Between a stepper motor and a swinging arm sits a double belt wheel that slows the drive in two steps.

- It turns on a fixed steel journal, 6.94 mm across and 27.4 mm long between a collar and a clip. Distances below are from the collar.
- First belt: T2.5, 6 mm wide, lying at 1.5 to 7.5 mm, from a flanged 16-tooth pulley. Reduction 3 to 1. Pull up to 20 N.
- Second belt: 3GT (3 mm pitch), 246 mm long, 6 wide, lying at 11.5 to 17.5 mm, to a 47-tooth wheel 73.6 mm away, whose shoulder at 18.3 mm keeps the belt from running off toward the clip. Pull up to 47 N.
- The second belt goes on last, from the clip's end.
- About 80 rpm, in short runs, without oil.
- 1,000 pieces a year.

Three to one from 16 teeth gives 48; the second belt's length and centre distance give 17. Both wheels are one acetal moulding, which runs dry on steel and needs no bearing.

The mould parts between the big wheel's teeth and a 40 mm flange, so each set of teeth draws its own way and is slightly fuller at its root. The flange also keeps the belts apart. Beyond the small wheel there is only a 12 mm hub, so the second belt slides on over the open end.

The hub is 27 mm long, leaving 0.4 mm of end play. With 0.06 mm of clearance it can rock only 0.06 / 27 = 0.13 degrees. Bearing pressure is 67 / (7 × 27) = 0.35 MPa. The bore is moulded undersize and reamed to 7 mm.

The big wheel is hollow, a rim carried by the flange and six 1.4 mm spokes, to avoid thick sections. About 3 mm of wall remains under the small wheel's grooves.

The part in build123d (millimetres):

```python
"""Swing idler."""

from math import asin, cos, degrees, pi, radians, sin
from build123d import *

T2_5 = dict(pitch=2.5, cord=0.25, back=0.7, tooth=(1.56, 1, 0.7, 0), groove=(1.65, 0.9, 0.9, 0))  # T2.5: first belt
GT_3 = dict(pitch=3, cord=0.38, back=1.26, tooth=(1.95, 1.6, 1.14, 0.64), groove=(2, 1.65, 1.14, 0.64))  # 3GT: second belt
BELT_WIDTH = 6
IDLER_BIG = 48
IDLER_SMALL = 17


def tip_radius(teeth, form=T2_5):
    return teeth * form["pitch"] / (2 * pi) - form["cord"]


def polar(start, length, angle):
    return start[0] + length * cos(radians(angle)), start[1] + length * sin(radians(angle))


DRAFT = 1
IDLER_BORE = 7
IDLER_WEB, IDLER_RIM, IDLER_FLANGE_D, IDLER_HUB_D, IDLER_LENGTH = 2, 2.7, 40, 12, 27
IDLER_BIG_Z, BELT_MARGIN = 0.3, 1
ON_FLOOR = (Align.CENTER, Align.CENTER, Align.MIN)


def outline(*corners):
    """A face through (x, y) corners; a third number rounds that corner."""
    face = Face(Wire.make_polygon([corner[:2] for corner in corners]))
    for corner in corners:
        if len(corner) == 3:
            face = face.fillet_2d(corner[2], [face.vertices().sort_by_distance(corner[:2])[0]])
    return face if face.normal_at().Z > 0 else -face


def half_section(*points):
    """The (radius, z) section of a round piece, for revolve."""
    return Plane.XZ * outline(*points)


def tooth_points(wide, narrow, depth, crown, more=0.0):
    """(side, depth) points of a belt's tooth or a wheel's groove, widened by more on each side; a round end has a fifth in its middle."""
    flank = [(wide / 2 + more, 0), (narrow / 2 + more, depth - crown)]
    return [*[(-side, down) for side, down in flank], *([(0, depth)] if crown else []), *reversed(flank)]


def tooth_outline(*teeth):
    """A face through the points of each tooth or groove in turn."""
    edges = []
    for (start, *end, last), following in zip(teeth, teeth[1:] + teeth[:1]):
        across_end = Edge.make_three_point_arc(*end) if len(end) == 3 else Edge.make_line(*end)
        edges += [Edge.make_line(start, end[0]), across_end, Edge.make_line(end[-1], last), Edge.make_line(last, following[0])]
    face = Face(Wire(edges))
    return face if face.normal_at().Z > 0 else -face


def toothed(teeth, form=T2_5, less=0.0):
    """The outline of a belt wheel, thinned all round by less."""
    groove = [(tip_radius(teeth, form) - less - depth, side) for side, depth in tooth_points(*form["groove"], 0.7 * less)]
    return tooth_outline(*[[polar((0, 0), r, 360 * k / teeth + degrees(asin(side / r))) for r, side in groove] for k in range(teeth)])


def drafted_teeth(teeth, root, end, form=T2_5):
    """A moulded wheel between two heights, a little fuller at its root so that it draws."""
    sections = [Pos(0, 0, root) * toothed(teeth, form, -0.06), Pos(0, 0, end) * toothed(teeth, form, 0.09)]
    loft(sections, ruled=True)


def moulded_idler(belt_width):
    """Two belt wheels in one, before the bore is reamed; z = 0 is the hub's end at the stud's collar."""
    width, hub, room = belt_width + 2 * BELT_MARGIN, IDLER_HUB_D / 2, tip_radius(IDLER_BIG) - IDLER_RIM
    web, small = IDLER_BIG_Z + width, IDLER_BIG_Z + width + IDLER_WEB
    with BuildPart() as idler:
        drafted_teeth(IDLER_BIG, web, IDLER_BIG_Z)
        revolve(half_section((0, 0), (room + 0.15, 0), (room, web), (0, web)), Axis.Z, mode=Mode.SUBTRACT)
        revolve(half_section((0, 0), (hub - 0.15, 0), (hub, web), (IDLER_FLANGE_D / 2, web), (IDLER_FLANGE_D / 2, small), (hub, small),
                             (hub - 0.25, IDLER_LENGTH), (0, IDLER_LENGTH)), Axis.Z)
        drafted_teeth(IDLER_SMALL, small, small + width, GT_3)
        for angle in range(0, 360, 60):
            spoke = Rot(0, 0, angle) * Pos(0, 0, web) * outline((hub - 1, -0.7), (room + 1, -0.7), (room + 1, 0.7), (hub - 1, 0.7))
            extrude(-spoke, amount=width - 2, taper=DRAFT)
        bore = IDLER_BORE / 2
        revolve(half_section((0, 0), (bore + 0.3, 0), (bore - 0.4, 0.7), (bore - 0.5, web), (bore - 0.3, IDLER_LENGTH), (0, IDLER_LENGTH)), Axis.Z, mode=Mode.SUBTRACT)
    return idler.part


belt_width = BELT_WIDTH

with BuildPart() as idler:
    add(moulded_idler(belt_width))
    Cylinder(IDLER_BORE / 2, IDLER_LENGTH, align=ON_FLOOR, mode=Mode.SUBTRACT)

result = idler.part
```
